This part takes 0.1 A from the centre rail of a toy railway into a wagon. Datum: the underside of an insulating plate below the deck, at the first of two M2.5 terminal screws; x runs along the wagon.
- The second screw is at x = -26, 5.5 to one side. Washers 6 mm across clamp both. The plate ends at x = 6; beyond it is the deck, which must not be touched.
- The rail head is 26.8 below datum. On a floor, the wagon's wheels stand 29 below.
- Press on the rail with 0.2 to 0.5 N, and ride out of gaps in either direction.
- An axle, 2.5 thick, crosses at x = 50.5, 16 below datum. On a 350 mm curve the rail stays under the wagon's centre line only near an axle.
- Children handle it. 10,000 a year.

A sliding leaf needs no separate spring or bearing. It is stainless spring steel, 0.35 mm thick and 7 wide, blanked and bent to the shape in which it hangs; its edges are brushed round for fingers.

A flat link joins the two screw holes, so the leaf cannot swing sideways. Past the first washer it turns steeply down, already well below the deck where the plate ends. It runs down to a rounded shoe at x = 48, close to the axle and under it, and then turns up. The tip hangs 4 mm above the rail head, so it climbs out of a gap either way.

Free, the shoe hangs 28.9 below datum, just clear of a floor. The rail lifts it 2.1 mm. Taken as a straight leaf 50 mm long, that gives 3 x 190,000 x 0.025 x 2.1 / 50³, about 0.24 N.

CAD program (CadQuery, mm):

```python
"""Pickup. Slides on the centre rail; about the first terminal screw, its top at z = 0. Its tail goes under the nut of the second, which keeps it straight."""

import math

import cadquery as cq

M25_HOLE = 2.7
LEVER_X = -14
CONTACT_X = -40
CONTACT_Y = 5.5
PICKUP_T, PICKUP_W = 0.35, 7
PICKUP_PATH = [(0, 0), (4.5, 0), (14, -11.2), (34, -20), (48, -29.15), (59, -22.5)]  # as it hangs free, its tip 4 above the rail head


def beside(point, direction, distance):
    """The point moved to the left of the direction."""
    return (point.x - direction.y * distance, point.y + direction.x * distance)


def strip(plane, path, t, r, width):
    """Sheet of thickness t whose middle follows the path, bent to the inside radius r."""
    points = [cq.Vector(x, y) for x, y in path]
    outline = cq.Workplane(plane).moveTo(*beside(points[0], (points[1] - points[0]).normalized(), t / 2))
    # up one side of the sheet and back down the other
    for side in (points, points[::-1]):
        ways = [(b - a).normalized() for a, b in zip(side, side[1:])]
        for corner, before, after in zip(side[1:], ways, ways[1:]):
            setback = (r + t / 2) * math.tan(before.getAngle(after) / 2)
            outline = outline.lineTo(*beside(corner - before * setback, before, t / 2))
            outline = outline.tangentArcPoint(beside(corner + after * setback, after, t / 2), relative=False)
        outline = outline.lineTo(*beside(side[-1], ways[-1], t / 2))
        outline = outline.lineTo(*beside(side[-1], ways[-1], -t / 2))
    return outline.close().extrude(width / 2, both=True)


second = (CONTACT_X - LEVER_X, -CONTACT_Y)

blade = (
    strip("XZ", [(x, z - PICKUP_T / 2) for x, z in PICKUP_PATH], PICKUP_T, 3, PICKUP_W)
    .faces(">X")
    .edges("#Y")
    .fillet(2)
)

result = (
    cq.Workplane("XY")
    .moveTo(second[0] / 2, second[1] / 2)
    .slot2D(math.hypot(*second) + PICKUP_W, PICKUP_W, math.degrees(math.atan2(second[1], second[0])))
    .extrude(-PICKUP_T)
    .union(blade)
    .pushPoints([(0, 0), second])
    .hole(M25_HOLE)
)
```
